Copper and aluminium bars stand on edge and are bent between a moving vee die and a fixed nose. This brief is for the nose. Distances are from the face of the seat that holds it.

- Bar: up to 100 mm high and 10 mm thick, standing on the table, bent to a right angle. Its legs swing back past the nose on both sides.
- Seat: 90 mm wide, with an upright dovetail slot 40 mm wide at the face, 10 mm deep, with 60 degree flanks. The slot is open at both ends. The table starts 11 mm from the seat, level with the slot's foot.
- Die: 86 degree vee, 80 mm across its mouth. At full stroke the floor of the vee stops 88.7 mm from the seat.
- Thin bar, from about 4 mm, must still be pressed home.
- Greatest force: 306 kN, if a bar is bottomed in the die.
- It is changed by hand, without tools.
- Two hundred a year are needed.

The length follows from the die. At 85 mm the tip comes within 88.7 - 85 = 3.7 mm of the vee's floor, so 4 mm bar is still pressed home.

The tip has a 60 degree angle. That is much sharper than the finished bend, so the legs can pass a right angle and spring back without touching the flanks. An 8 mm radius forms the inside of the bend and doesn't notch the bar. The nose is 100 mm high, like the widest bar.

The body is as wide as the seat, 90 mm, and bears on it with a 25 mm shoulder on each side of the slot. At full height that is 5,000 mm², so 306,000 / 5,000 = 61 MPa with a 100 mm bar. A low bar is worse, and sets the width. One of 40 mm pushes 20 mm above the table, so only the lowest 3 x 20 = 60 mm of the shoulders bears, with up to 2 x 306,000 / (50 x 60) = 204 MPa at the foot. C45 yields at about 350 MPa. A 60 mm body would have shoulders of only 10 mm, and 2 x 306,000 / (20 x 60) = 510 MPa would dent nose and seat there. The flanks run back to the full width at the tip's angle, so the legs clear them. The dovetail only locates. It has 0.1 mm of play on each side and stays off the slot's floor, so the nose lifts out by hand and rests on the table.

C45 is milled to shape, and then only the tip, where the bar rubs, is induction hardened.

The model, in FreeCAD:

```python
"""Bending nose. x = 0 is the back of the seat, 20 mm behind the face that the brief measures from; z = 0 is the top of the table."""

import math
import FreeCAD as App
import Part
from FreeCAD import Vector


def tan(degrees):
    return math.tan(math.radians(degrees))


SEAT_T = 20
TOOL_H = 100
DOVETAIL_NECK, DOVETAIL_DEPTH, DOVETAIL_ANGLE, DOVETAIL_PLAY = 40, 10, 60, 0.1
NOSE_L, NOSE_W, NOSE_R, NOSE_ANGLE = 85, 90, 8, 60  # as wide as the seat


def dovetail(face, way, play=0):
    """The outline of a dovetail that starts at x = face and widens along way."""
    neck, depth = DOVETAIL_NECK / 2 - play, DOVETAIL_DEPTH - 2 * play
    root = neck + depth / tan(DOVETAIL_ANGLE)
    return [(face, neck), (face + way * depth, root), (face + way * depth, -root), (face, -neck)]


half_angle = math.radians(NOSE_ANGLE / 2)
apex = SEAT_T + NOSE_L - NOSE_R + NOSE_R / math.sin(half_angle)
shoulder = apex - NOSE_W / 2 / tan(NOSE_ANGLE / 2)

# The rounded tip meets the flanks at x = tip_x, y = +-tip_y
tip_x = SEAT_T + NOSE_L - NOSE_R + NOSE_R * math.sin(half_angle)
tip_y = NOSE_R * math.cos(half_angle)

corners = [
    (tip_x, tip_y),
    (shoulder, NOSE_W / 2),
    (SEAT_T, NOSE_W / 2),
    *dovetail(SEAT_T, -1, DOVETAIL_PLAY),
    (SEAT_T, -NOSE_W / 2),
    (shoulder, -NOSE_W / 2),
    (tip_x, -tip_y),
]
sides = Part.makePolygon([Vector(x, y, 0) for x, y in corners])
tip = Part.Arc(Vector(tip_x, -tip_y, 0), Vector(SEAT_T + NOSE_L, 0, 0), Vector(tip_x, tip_y, 0)).toShape()
nose = Part.Face(Part.Wire(sides.Edges + [tip])).extrude(Vector(0, 0, TOOL_H))

result = nose
Part.show(result)
```
